A drop-out fuse is kept shut by a small latch lever, which the fuse link's taut leader holds up. When the link melts, the lever must swing down, free the catch and pull the leader from the tube. Positions are from its pivot axis, with the fuse shut.

- Pivot: a 10 mm pin across a fork 18 mm wide.
- Catch: its lower edge is 3.5 mm above the axis and its front face 14 mm ahead. It pushes forward with 60 N.
- Leader: 5 mm rope from a tube mouth 33 mm ahead and 15 mm up. It passes round the lever's front and back beneath it to a bolt 37 mm behind. Its steady pull may not exceed 44 N.
- Spring: coiled on the pivot pin, 14.6 mm across and 12.4 mm long. One leg presses down on the lever 9.5 mm below the axis.
- Swing: 70° down, to a stop that meets the lever's rear, 9 mm from the axis.
- Outdoors, often still for years.
- 20,000 a year.

The link may carry little, so the latch must hold 60 N while asking far less of the leader. Its shoulder therefore meets the catch only about 5 mm above the pivot. The leader runs about 36 mm ahead of the pivot and returns 13.5 mm below it, a net lever of about 22 mm. Before friction, the catch then costs it 60 × 5 / 22, about 14 N.

The part is a channel of 1.5 mm stainless sheet, stamped in a progressive die. Rust could hold a plain steel latch shut after years of stillness. Its two side walls carry the pivot holes and the shoulders. At 17 mm overall it has 0.5 mm a side in the fork, and the 14 mm inside takes the spring.

The floor runs on as a tongue 11 mm wide, turned up 68° toward the tube. A 5.5 mm notch in its tip keeps the leader from slipping sideways. At the full 44 N the tongue sees about 44 × 10 / 4.1 mm³, or 107 MPa.

The pivot holes are 10.5 mm, loose enough to turn freely.

CAD program (CadQuery, mm):

```python
"""Flipper."""

from math import cos, radians, sin, tan
import cadquery as cq

LEADER_D = 5
BODY_W = 18
SIDE_GAP = 0.5
LATCH_X = 14
LATCH_Z = 3.5
FLIPPER_T, FLIPPER_W, FLIPPER_R, FLIPPER_Z, FLIPPER_HUB, FLIPPER_HOLE_D = 1.5, BODY_W - 2 * SIDE_GAP, 1.5, -11, 9, 10.5
TONGUE_X, TONGUE_L, TONGUE_ANGLE, NOTCH = 31, 14, 68, LEADER_D + 0.5
TONGUE_R = 3  # inside the bend


def polar(length, angle, start=(0, 0)):
    """The point (x, z) that far from start, the angle counted from +z toward +x."""
    return start[0] + length * sin(radians(angle)), start[1] + length * cos(radians(angle))


TONGUE_ROOT = (TONGUE_X, FLIPPER_Z + FLIPPER_T / 2)
WALL = [(-FLIPPER_HUB, FLIPPER_HUB, 8.5), (5, FLIPPER_HUB, 4), (8, LATCH_Z - 0.1, 1), (LATCH_X + 0.2, LATCH_Z - 0.1, 0), (LATCH_X + 0.2, 7, 0.8), (18, 7, 1.5), (26, -5, 1.5)]

t, web_w = FLIPPER_T, FLIPPER_W - 2 * (FLIPPER_T + FLIPPER_R)
wall_z, wall_x = FLIPPER_Z + t + FLIPPER_R, WALL[-1][0]
wall_y = -(FLIPPER_W - t) / 2  # middle of the wall's thickness

# side wall with its rounded corners and the hub hole
wall = (
    cq.Workplane("XZ", origin=(0, wall_y + t / 2, 0))
    .polyline([(-FLIPPER_HUB, wall_z), *[c[:2] for c in WALL], (wall_x, wall_z)])
    .close()
    .extrude(t)
)
for x, z, radius in WALL:
    if radius:
        wall = wall.edges(cq.selectors.NearestToPointSelector((x, wall_y, z))).fillet(radius)
hole = cq.Workplane("XZ").circle(FLIPPER_HOLE_D / 2).extrude(FLIPPER_W)
wall = wall.cut(hole)

# quarter bend from the wall to the web
bend = (
    cq.Workplane("XY", origin=(0, 0, wall_z))
    .center((wall_x - FLIPPER_HUB) / 2, wall_y)
    .rect(wall_x + FLIPPER_HUB, t)
    .revolve(90, (0, -web_w / 2 - wall_y, 0), (1, -web_w / 2 - wall_y, 0))
)
side = wall.union(bend)

# web and tongue, one bent strip
slope = 90 - TONGUE_ANGLE
tip = polar(TONGUE_L, slope, TONGUE_ROOT)
setback = (TONGUE_R + t / 2) * tan(radians(TONGUE_ANGLE / 2))
bend_end = polar(setback, slope, TONGUE_ROOT)
tongue = (
    cq.Workplane("XZ")
    .moveTo(-FLIPPER_HUB, FLIPPER_Z)
    .lineTo(TONGUE_X - setback, FLIPPER_Z)
    .tangentArcPoint(polar(t / 2, slope + 90, bend_end), relative=False)
    .lineTo(*polar(t / 2, slope + 90, tip))
    .lineTo(*polar(t / 2, slope - 90, tip))
    .lineTo(*polar(t / 2, slope - 90, bend_end))
    .tangentArcPoint((TONGUE_X - setback, FLIPPER_Z + t), relative=False)
    .lineTo(-FLIPPER_HUB, FLIPPER_Z + t)
    .close()
    .extrude(web_w / 2, both=True)
)

# the notch that the leader lies in
notch = (
    cq.Workplane("XY", origin=(tip[0], 0, tip[1]))
    .transformed(rotate=(0, -TONGUE_ANGLE, 0))
    .slot2D(2 * NOTCH, NOTCH)
    .extrude(t, both=True)
)

result = side.union(side.mirror("XZ")).union(tongue).cut(notch)
```
